A DC motor stands under a gearbox, with its worm reaching up into it. This part joins the two and holds the motor's upper bearing. Heights are from the gearbox's joint face.

- Gearbox: bore Ø42, 6.5 mm deep, O-ring 39 x 1.5; four M5 screws from above at 16.25 mm left and right, 28.1 mm in front and 50 mm behind the axis.
- Bearing 15 x 32 x 9, lower face at -13.5, fitted from above. Seal 14 x 35 x 7 above it, top at +6.
- Motor tube: end Ø64.9, 3 mm long, its end at -32.5; a Ø2 pin 31.3 mm left of the axis lines it up.
- Two M4 tie screws from below, 28.5 mm in front and behind.
- Winding: Ø44, up to -22.5.
- Plug bracket: M3, seat 34.2 mm left, 27 in front, 15.5 down.
- Worm thrust 350 N in motion and 1250 N at rest, both ways.
- 400 a year.

Thrust in both directions must end in this part. Downward it meets a lip under the bearing, backed by a 6 mm floor; upward it meets a circlip in a groove. The seal's counterbore is Ø35, so the Ø32 bearing passes through it from above.

I cast it in A356 in sand, with the winding's room cast in, then turn it from both ends. The room is about Ø49, which leaves over 2 mm round the winding and 3 mm above it.

The rear screws lie 50 mm out, so two ears reach back to them and are tapped through. The front pair has blind threads 9 mm deep. A 70 mm square collar gives the bracket's M3 thread a flat side to start from. The tie screws get 6 mm of clearance before 9.5 mm of thread.

The part in CadQuery (millimetres):

```python
"""Motor flange. z = 0 is the top of its square collar, where the casting parts; the gearbox's joint face is at z = 11.5."""

import math
import cadquery as cq

DRAFT, STOCK, ROOT_R, LEAD_IN = 1.2, 1.5, 2.2, 0.5
PITCH = {3: 0.5, 4: 0.7, 5: 0.8}
CLEARANCE = {3: 3.4, 4: 4.5, 5: 5.5}
DRILL_POINT = 118
B6002 = (15, 32, 9)
SEAL_14 = (14, 35, 7)
SEAL_DEPTH = 7
CLIP_32 = (33.7, 1.2, 5.4, 3.2, 2.5, 6.6)
CLIP_PLAY = 0.1
TUBE_PIN = (2, 10)
SPIGOT_D, SPIGOT_PLAY, SPIGOT_L = 42, 0.03, 6  # of the spigot in the gearbox's bore
ORING_GROOVE_D, ORING_GROOVE_W, ORING_AT = 39.6, 2, 3  # squeezes the cord by a fifth; its middle, from the joint face
SPACER = (3.2, 6, 6)
SIDE_X = -35
EDGE_R = 3
FOOT_Z = 197.5
MOTOR_SCREW_R, MOTOR_SCREW_ANGLE = 32.5, 30
MOTOR_SCREW_X = MOTOR_SCREW_R * math.sin(math.radians(MOTOR_SCREW_ANGLE))
EAR_Y, EAR_R = 50, 7  # the rear screws stand clear of the housing
MOTOR_SCREWS = [(side * MOTOR_SCREW_X, y) for y in (-MOTOR_SCREW_R * math.cos(math.radians(MOTOR_SCREW_ANGLE)), EAR_Y) for side in (1, -1)]
GASKET_T = 0.4
COVER_T = 4.76
TUBE_Z = (91, 162)
COLLAR_Z = (178, 186)
MOTOR_FLANGE_D, COLLAR, COLLAR_CORNER, END_HOUSING_D = 78, 70, 4, 70
FLUTE_R, FLUTE_AT = 4.5, 38.6
TUBE_END_D = 65
TUBE_END_L = 3
TUBE_PIN_X = -31.3
TUBE_PIN_DEPTH = 7.5
WINDING_ROOM_D, TOP_BEARING_Z, TOP_LIP_D = 49, 184, 27
TIE_R = 28.5
TIE_CLEAR = 6
TIE_TAP = 9.5
TOP_CLIP_Z = TOP_BEARING_Z + B6002[2]
LEG_X = SIDE_X - GASKET_T - COVER_T
STAY, STAY_TAP, STAY_SPOT = (LEG_X + SPACER[2], -27, sum(COLLAR_Z) / 2), 5.5, 7  # a spacer on the motor's collar takes the force of plugging in


def polar(r, angle):
    return r * math.cos(math.radians(angle)), r * math.sin(math.radians(angle))


def turned(points):
    """A turned piece from its half section (radius, z)."""
    return cq.Workplane("XZ").polyline(points).close().revolve(360, (0, 0, 0), (0, 1, 0))


def point_length(d, angle=DRILL_POINT):
    return d / 2 / math.tan(math.radians(angle / 2))


def band(d0, d1, z, width):
    """A groove or ring between two diameters."""
    return turned([(d0 / 2, z), (d1 / 2, z), (d1 / 2, z + width), (d0 / 2, z + width)])


def drilled_depth(d, depth):
    return depth + 2.5 * PITCH[d]


def drilled(d, depth):
    """A blind hole from z = 0 downward, with the drill's point."""
    return turned([(0, 0), (d / 2, 0), (d / 2, -depth), (0, -depth - point_length(d))])


def tapped(d, depth):
    """A blind tapped hole from z = 0 downward, with the rest of its core hole."""
    core, floor = d - PITCH[d], drilled_depth(d, depth)
    return turned([(0, 0), (d / 2, 0), (d / 2, -depth), (core / 2, -depth), (core / 2, -floor), (0, -floor - point_length(core))])


def at_points(workplane, tool):
    """The tool at each point of a workplane."""
    return workplane.eachpoint(lambda loc: tool.val().moved(loc), True)


def foot_outline(d):
    """The joint between motor and gearbox: a disc with two ears at the rear."""
    a = math.degrees(math.atan2(EAR_Y, MOTOR_SCREW_X) - math.acos((d / 2 - EAR_R) / math.hypot(MOTOR_SCREW_X, EAR_Y)))
    rim_x, rim_y = polar(d / 2, a)
    (tx, ty), (mx, my) = polar(EAR_R, a), polar(EAR_R, (a + 90) / 2)
    return (
        cq.Workplane("XY")
        .moveTo(-rim_x, rim_y)
        .threePointArc((0, -d / 2), (rim_x, rim_y))
        .lineTo(MOTOR_SCREW_X + tx, EAR_Y + ty)
        .threePointArc((MOTOR_SCREW_X + mx, EAR_Y + my), (MOTOR_SCREW_X, EAR_Y + EAR_R))
        .lineTo(-MOTOR_SCREW_X, EAR_Y + EAR_R)
        .threePointArc((-MOTOR_SCREW_X - mx, EAR_Y + my), (-MOTOR_SCREW_X - tx, EAR_Y + ty))
        .close()
    )


SPIGOT_R = (SPIGOT_D - SPIGOT_PLAY) / 2
MF_FACE, MF_END, MF_BOTTOM = FOOT_Z - COLLAR_Z[1], FOOT_Z + SPIGOT_L - COLLAR_Z[1], TUBE_Z[1] - COLLAR_Z[1]
MF_SEAT, MF_CLIP = TOP_BEARING_Z - COLLAR_Z[1], TOP_CLIP_Z - CLIP_PLAY / 2 - COLLAR_Z[1]
MF_ROOF, MF_STAY, MOTOR_TAP = COLLAR_Z[0] - COLLAR_Z[1], (*STAY[:2], STAY[2] - COLLAR_Z[1]), 9


def motor_flange_casting():
    top, r = MF_FACE + STOCK, WINDING_ROOM_D / 2 + 1
    depth = MF_ROOF - MF_BOTTOM + STOCK
    low = MF_ROOF - depth
    collar = cq.Sketch().rect(COLLAR + 0.6, COLLAR + 0.6).vertices().fillet(COLLAR_CORNER)
    casting = (
        foot_outline(MOTOR_FLANGE_D + 0.4)
        .extrude(top, taper=DRAFT)
        .union(cq.Solid.makeCone(SPIGOT_R + STOCK + 0.3, SPIGOT_R + STOCK, SPIGOT_L + STOCK, cq.Vector(0, 0, MF_FACE)))
        .edges(cq.selectors.BoxSelector((-r, -r, top - 0.5), (r, r, top + 0.5), boundingbox=True))
        .fillet(ROOT_R)
        .union(cq.Workplane("XY").placeSketch(collar).extrude(MF_ROOF, taper=DRAFT))
        .union(cq.Solid.makeCone(END_HOUSING_D / 2 - 0.3, END_HOUSING_D / 2 + 0.1, depth, cq.Vector(0, 0, low)))
    )
    for angle in (45, 135, 225, 315):
        casting = casting.cut(cq.Solid.makeCone(FLUTE_R + 0.4, FLUTE_R, depth, cq.Vector(*polar(FLUTE_AT, angle), low)))
    return (
        casting.cut(cq.Solid.makeCone(WINDING_ROOM_D / 2 + 0.3, WINDING_ROOM_D / 2 - 0.4, depth, cq.Vector(0, 0, low)))
        .edges(cq.selectors.BoxSelector((-r, -r, MF_ROOF - 0.5), (r, r, MF_ROOF + 0.5), boundingbox=True))
        .fillet(EDGE_R)
    )


c, far, bore, register = LEAD_IN, COLLAR, B6002[1] / 2, TUBE_END_D / 2
seal_r, seal = SEAL_14[1] / 2, MF_END - SEAL_DEPTH
flange = motor_flange_casting().intersect(
    turned([(seal_r + c, MF_END), (SPIGOT_R - c, MF_END), (SPIGOT_R, MF_END - c), (SPIGOT_R, MF_FACE), (far, MF_FACE), (far, MF_BOTTOM), (register, MF_BOTTOM), (register, MF_BOTTOM + TUBE_END_L),
            (TOP_LIP_D / 2, MF_BOTTOM + TUBE_END_L), (TOP_LIP_D / 2, MF_SEAT), (bore, MF_SEAT), (bore, seal - c), (bore + c, seal), (seal_r, seal), (seal_r, MF_END - c)])
)
flange = flange.cut(band(ORING_GROOVE_D, SPIGOT_D, MF_FACE + ORING_AT - ORING_GROOVE_W / 2, ORING_GROOVE_W))
flange = flange.cut(band(2 * bore, CLIP_32[0], MF_CLIP, CLIP_32[1] + CLIP_PLAY)) if False else flange.cut(band(bore, CLIP_32[0], MF_CLIP, CLIP_32[1] + CLIP_PLAY))

flange = flange.cut(at_points(cq.Workplane("XY", origin=(0, 0, MF_FACE)).pushPoints(MOTOR_SCREWS[:2]), tapped(5, MOTOR_TAP)))
flange = flange.cut(cq.Workplane("XY").pushPoints(MOTOR_SCREWS[2:]).circle(2.5).extrude(MF_FACE, both=True))  # M5, through the ears

for y in (-TIE_R, TIE_R):
    tie = cq.Workplane("YX", origin=(0, y, MF_BOTTOM + TUBE_END_L))
    flange = flange.cut(at_points(tie, tapped(4, TIE_CLEAR + TIE_TAP)))
    flange = flange.cut(tie.circle(CLEARANCE[4] / 2).extrude(-TIE_CLEAR))

pin = cq.Workplane("YX", origin=(TUBE_PIN_X, 0, MF_BOTTOM + TUBE_END_L))
flange = flange.cut(at_points(pin, drilled(TUBE_PIN[0], TUBE_PIN_DEPTH)))

stay = cq.Workplane("ZY", origin=MF_STAY)
flange = flange.cut(at_points(stay, tapped(3, STAY_TAP)))
flange = flange.cut(stay.circle(STAY_SPOT / 2).extrude(3))

result = flange
```
